Needed: a connector that holds two corrugated boards at right angles, edge to edge, in a toy that children of six and over build and take apart. 30,000 a year.

- Boards are 1.5 to 1.6 mm thick and crush at 0.4 MPa.
- Each board's edge stops 4 mm from the line where the two middle planes meet.
- One of the boards is straight for only 20 mm from its edge, then curves. It may also sit up to 8.5° askew in its own plane.
- A child pushes a board in with 15 N at most, starting it up to 1 mm off line.
- Once in, the board resists a straight pull of 1.5 N and a bending moment of 66 N mm about its edge.
- It stays gripped for weeks at 10 to 35 °C and comes out undamaged.
- No sharp points or edges.

Pull and bending need grip at two places, so each leg is a fork that holds the board in a throat near its edge and between pads near the mouth, 10.6 mm apart. At about 4 N a place, with friction of 0.35, the pull is 2 × 8 × 0.35 = 5.6 N and the bending 2 × 4 × 10.6 = 85 N mm. At rest the pads press with about 0.17 MPa, below crushing.

Under the full 66 N mm a clip only 5 mm wide crushes the board: one jaw's pad and the other's throat then each press with 4 + 66 / (2 × 10.6) = 7.1 N, which is 0.44 MPa on 16 mm² of pad and 0.46 MPa on 15.4 mm² of throat, up to 15% too much. So the clip is 7 mm wide, its ribs 2.1 mm and its hub's web 1.4 mm thick, which makes all of it 7/5 as stiff, with empty gaps of 1.43 to 1.29 mm in the throat and 1.07 to 0.86 mm at the pads, so that the grip stays at about 4 N; the throat then has 22 mm² and presses a 1.5 mm board with 7.1 / 22 = 0.32 MPa at most. A 1.6 mm board is squeezed harder, above all in the throat; whether it too stays below 0.4 MPa under the full 66 N mm needs testing before the width is settled.

The jaws reach about 19 mm over the board, inside the straight 20. A width of 7 mm still lets a board sit askew. The mouth, about 4.6 mm between the rounded points, catches one started 1 mm aside.

ABS is stiff enough to grip with 1.5 mm leaves, each ribbed toward the board. The jaws stay sprung, so every slot ends in a 2 mm keyhole instead of a notch. Some grip will still relax, which needs testing.

Moulding suits the number. The clip draws along its width, without slides, with 0.5° of draft on all but the ribs, which are only 1.05 mm deep each way. Its hub is cored against sinks, and its outer edges are rounded by 0.2 mm.

The part in CadQuery (millimetres):

```python
"""Square clip."""

from math import cos, hypot, radians, sin, sqrt, tan
import cadquery as cq

BOARD = 1.5
CLIP_WIDTH = 7  # at 5 the jaws crush a board that is bent in them
FORK = 7.6  # over both jaws
JAW_LENGTH = 19.5  # from the seat
JAW = 1.5  # between throat and pad a jaw is a leaf this thick, with a rib toward the board
RIB = 2.1  # thickness of a rib, along the clip's width
JAW_LEAN = 1.8  # beyond the throat the empty jaws lean together; a board spreads them parallel
RIB_GAP = BOARD + 0.3  # between the two ribs, which lead the board's edge into the throat
JAW_POINT_RADIUS = 0.5
JAW_SHOULDER_RADIUS = 2
JAW_BACK_RADIUS = 100  # blends the lean into the hub
THROAT_GAP = (BOARD - 0.07, BOARD - 0.21)  # when empty, at the seat and at the end of the land
THROAT_LAND = 5.5  # from the seat, keyhole included
THROAT_RAMP = 2
PAD_GAP = (1.07, 0.86)  # when empty, at a pad's back and front
PAD_LENGTH = 4.5
PAD_BACK = 0.5  # length of the flank behind a pad
LEAD_IN = 3.5  # length of the ramp from a jaw's point to its pad
POINT_BEVEL = 3  # length of the bevel outside the point
MOUTH = 4.8  # between the two points; it catches a board that is started 1 aside
SLOT_RADIUS = 1  # each slot ends in a keyhole, so that the sprung jaws have no notch at their root
KEYHOLE_CENTRE = sqrt(SLOT_RADIUS ** 2 - (BOARD / 2) ** 2)  # from the seat: both liners of a board stop on the keyhole's back
CROOK_RADIUS = 0.8
HUB_WALL, HUB_WEB = 1.1, 1.4  # the hub is cored from both sides: solid, it is too thick for ABS and sinks
HUB_POCKET_RADIUS, HUB_FLOOR_RADIUS = 0.5, 0.3
CLIP_EDGE_RADIUS = 0.2
CLIP_DRAFT = 0.5  # each way from the parting at half width
SQUARE_ANGLE, SQUARE_SEAT, SQUARE_HEEL_RADIUS = 90, 4, 1


def polar(length, angle):
    return cq.Vector(length * cos(radians(angle)), length * sin(radians(angle)), 0)


def rounded_outline(corners, z, inset=0):
    """A polygon from its counter-clockwise corners, each with its radius, moved inward by the inset."""
    outline = cq.Workplane("XY", origin=(0, 0, z))
    for i, (corner, radius) in enumerate(corners):
        before = (corner - corners[i - 1][0]).normalized()
        after = (corners(i + 1)[0] if callable(corners) else corners[(i + 1) % len(corners)][0]) - corner
        after = after.normalized()
        turn = before.cross(after).z
        spread = 1 + before.dot(after)
        corner = corner + cq.Vector(0, 0, 1).cross(before + after) * (inset / spread)
        if radius:
            radius += -inset if turn > 0 else inset
        setback = radius * abs(turn) / spread
        start, end = corner - before * setback, corner + after * setback
        outline = outline.lineTo(start.x, start.y) if i else outline.moveTo(start.x, start.y)
        if radius:
            middle = corner + (after - before).normalized() * (hypot(radius, setback) - radius)
            outline = outline.threePointArc((middle.x, middle.y), (end.x, end.y))
    return outline.close().val()


def drafted(corners, z, height, draft):
    """A prism on the rounded outline; a positive draft narrows it upward."""
    inset = height * tan(radians(draft))
    wires = [rounded_outline(corners, z), rounded_outline(corners, z + height, inset)]
    return cq.Workplane(obj=cq.Solid.makeLoft(wires, True))


def fork(seat, heading):
    """The corners round one pair of jaws, counter-clockwise, each with its radius."""
    point = seat + JAW_LENGTH
    pad = point - LEAD_IN - PAD_LENGTH
    root, neck, shoulder = seat + THROAT_LAND + THROAT_RAMP, pad - PAD_BACK, point - POINT_BEVEL
    lean = tan(radians(JAW_LEAN))
    jaw = [
        (seat, THROAT_GAP[0] / 2, 0),
        (seat + THROAT_LAND, THROAT_GAP[1] / 2, JAW_SHOULDER_RADIUS),
        (root, FORK / 2 - JAW, JAW_SHOULDER_RADIUS),
        (neck, FORK / 2 - JAW - (neck - root) * lean, JAW_POINT_RADIUS),
        (pad, PAD_GAP[0] / 2, JAW_POINT_RADIUS),
        (pad + PAD_LENGTH, PAD_GAP[1] / 2, JAW_SHOULDER_RADIUS),
        (point, MOUTH / 2, JAW_POINT_RADIUS),
        (shoulder, FORK / 2 - (shoulder - root) * lean, JAW_SHOULDER_RADIUS),
        (root, FORK / 2, JAW_BACK_RADIUS),
    ]
    both = [(x, -y, radius) for x, y, radius in reversed(jaw)] + jaw
    return [(polar(x, heading) + polar(y, heading + 90), radius) for x, y, radius in both]


def hub_pocket(angle, heel_radius):
    """The corners of the rhombus in which the two legs cross, inside the hub's wall."""
    half = FORK / 2 - HUB_WALL
    crook = polar(half / sin(radians(angle / 2)), angle / 2)
    flank = polar(half / cos(radians(angle / 2)), angle / 2 - 90)
    heel = (crook * -1, max(heel_radius - HUB_WALL, HUB_POCKET_RADIUS))
    return [heel, *[(corner, HUB_POCKET_RADIUS) for corner in (flank, crook, flank * -1)]]


angle = SQUARE_ANGLE
seat = SQUARE_SEAT
heel_radius = SQUARE_HEEL_RADIUS

crook = polar(FORK / 2 / sin(radians(angle / 2)), angle / 2)
outline = [(crook * -1, heel_radius), *fork(seat, 0), (crook, CROOK_RADIUS), *fork(seat, angle)]
rib_length = JAW_LENGTH - LEAD_IN - PAD_LENGTH - THROAT_LAND
rib_height = (FORK - RIB_GAP - JAW) / 2  # from the middle of the leaf

clip = drafted(outline, 0, CLIP_WIDTH / 2, CLIP_DRAFT)
for heading in (0, angle):
    keyhole = cq.Solid.makeCone(
        SLOT_RADIUS,
        SLOT_RADIUS + CLIP_WIDTH * tan(radians(CLIP_DRAFT)),
        CLIP_WIDTH,
        polar(seat + KEYHOLE_CENTRE, heading),
        cq.Vector(0, 0, 1),
    )
    clip = clip.cut(cq.Workplane(obj=keyhole))
clip = clip.faces(">Z").edges().fillet(CLIP_EDGE_RADIUS)

ribs = (
    cq.Workplane("XY", origin=(seat + THROAT_LAND + rib_length / 2, 0, 0))
    .rarray(1, RIB_GAP + rib_height, 1, 2)
    .rect(rib_length, rib_height)
    .extrude(RIB / 2)
)
clip = clip.union(ribs).union(ribs.rotate((0, 0, 0), (0, 0, 1), angle))

pocket = (
    drafted(hub_pocket(angle, heel_radius), HUB_WEB / 2, CLIP_WIDTH / 2, -CLIP_DRAFT)
    .faces("<Z")
    .edges()
    .fillet(HUB_FLOOR_RADIUS)
)
clip = clip.cut(pocket)

result = clip.mirror("XY", union=True)
```
